In a bendable cable guard for 100 A busbars, two halves of a chain of tubular links face away from each other, and this piece joins them. From its middle, the neighbours' upright hinge axes lie 7.4 mm to either side; each neighbour has 7 mm eyes in springy ears, whose inner faces are 44 mm above and below mid-height, and a mouth 14.7 mm deep inside and 17.5 outside that ends 1 mm past the axis towards the middle and must swing 15 degrees each way, then stop. Four 8.9 mm cables lie in the axes' plane, 6.5 and 19.5 mm above and below mid-height, and are threaded through with terminals 10 mm wide, beside an earth cable 31 below; a fault pushes them apart with 45 N, lifting by one end puts about 60 N on a hinge point, plastics must be V0, and 3,000 are needed yearly.

The piece needs two hinged ends, cable guides and insulation at once, so it is moulded in PA6 V0, parted across its middle band, with slides for the pins.

Each end is a spigot 13.4 mm deep that enters the neighbour's mouth. Its pins are 6.75 mm in diameter and overlap the ears by 1 mm; 60 N gives 60 / (6.75 x 1) = 9 MPa. The pins' tops slope down towards the neighbour, so the ears ride up and snap on.

A shoulder 3.25 mm from each axis ends the swing: at 15 degrees the mouth's corner reaches 1.0 cos 15° + 8.75 sin 15° = 3.2 mm.

Five rounded rungs, 6 x 1.6 mm, separate the cables. Over 11 mm, 45 N bends one to 45 x 11 / 8 / 2.28 = 27 MPa, its rounded edges counted. The ways between them are 11.4 mm high and about 10.8 deep, enough for the terminals.

The part in build123d (millimetres):

```python
"""Centre link."""

from build123d import *

WALL = 2
DRAFT = 0.6
PLAY = 0.3
POLE_PITCH = 13
POLES = {net: (1.5 - i) * POLE_PITCH for i, net in enumerate(["N", "L1", "L2", "L3"])}
PITCH = 14.8
SLAT_X = 10.1
SLAT_L = 11.4
SLAT_Y = 8.75
SLAT_Z = 43.2
SPIGOT_X = -2
SPIGOT_Y = 6.7
SPIGOT_Z = 43.8
STOP_X = 3.25
STOP_Y = 8.1
BORE_Y = 5.5
RUNG_L = 6
RUNG_T = 1.6
PIN_D = 6.75
PIN_H = 1.2
TONGUE_D = 8.4
PIN_RAMP_L = 6.5
PIN_RAMP_H = 1.1


def across(x):
    """The plane (y, z) at x; it faces right."""
    return Plane.YZ.offset(x)


def level(z):
    return Plane.XY.offset(z)


def pad(plane, u, v, depth, taper=0, mode=Mode.ADD):
    """Extrudes the rectangle that spans u and v; a single number spans both sides of the middle."""
    u, v = (s if isinstance(s, tuple) else (-s, s) for s in (u, v))
    with BuildSketch(plane) as sketch:
        with Locations((sum(u) / 2, sum(v) / 2)):
            Rectangle(abs(u[1] - u[0]), abs(v[1] - v[0]))
    extrude(sketch.sketch, abs(depth), dir=plane.z_dir * depth, taper=taper, mode=mode)


def make_spigot(root):
    """The narrow end of a link, with a pin at top and bottom."""
    with BuildPart() as spigot:
        with BuildSketch(level(SPIGOT_Z)):
            Circle(PIN_D / 2)
        extrude(amount=PIN_H)
        with BuildSketch(Plane.XZ):  # the pin's top slopes as the lifted ear does
            with Locations((-PIN_D / 2, SPIGOT_Z + PIN_H)):
                Polygon((0, 0), (0, -PIN_RAMP_H), (PIN_RAMP_L, 0), align=None)
        extrude(amount=PIN_D, both=True, mode=Mode.SUBTRACT)
        with BuildSketch(level(SPIGOT_Z)):
            Circle(TONGUE_D / 2)
        extrude(amount=-WALL)
        mirror(about=Plane.XY)
        pad(across(root), SPIGOT_Y, SPIGOT_Z, SPIGOT_X - root, DRAFT)
        pad(across(root), STOP_Y, SLAT_Z - PLAY, STOP_X - root, DRAFT)  # ends the swing of the next bell
        pad(across(SPIGOT_X), BORE_Y, SPIGOT_Z - WALL, root - SPIGOT_X, DRAFT, Mode.SUBTRACT)
    return spigot.part


def make_rungs(x):
    """Rounded rungs keep the conductors apart against fault forces; their ways, 10.8 x 11.4, pass a welded blade."""
    with BuildPart() as rungs:
        with BuildSketch(Plane.XZ):
            with Locations((x, 0)), GridLocations(0, POLE_PITCH, 1, len(POLES) + 1):
                SlotOverall(RUNG_L, RUNG_T)
        extrude(amount=BORE_Y + PLAY, both=True)
    return rungs.part


band = PITCH / 2 - SLAT_X + SLAT_L / 2
with BuildPart() as link:
    pad(across(0), SLAT_Y, SLAT_Z, -band, DRAFT)
    pad(across(0), SPIGOT_Y - PLAY, SLAT_Z - PLAY, -band, mode=Mode.SUBTRACT)
    with Locations((-PITCH / 2, 0)):
        add(make_spigot(PITCH / 2))
    mirror(about=Plane.YZ)
    add(make_rungs(0))

result = link.part
```
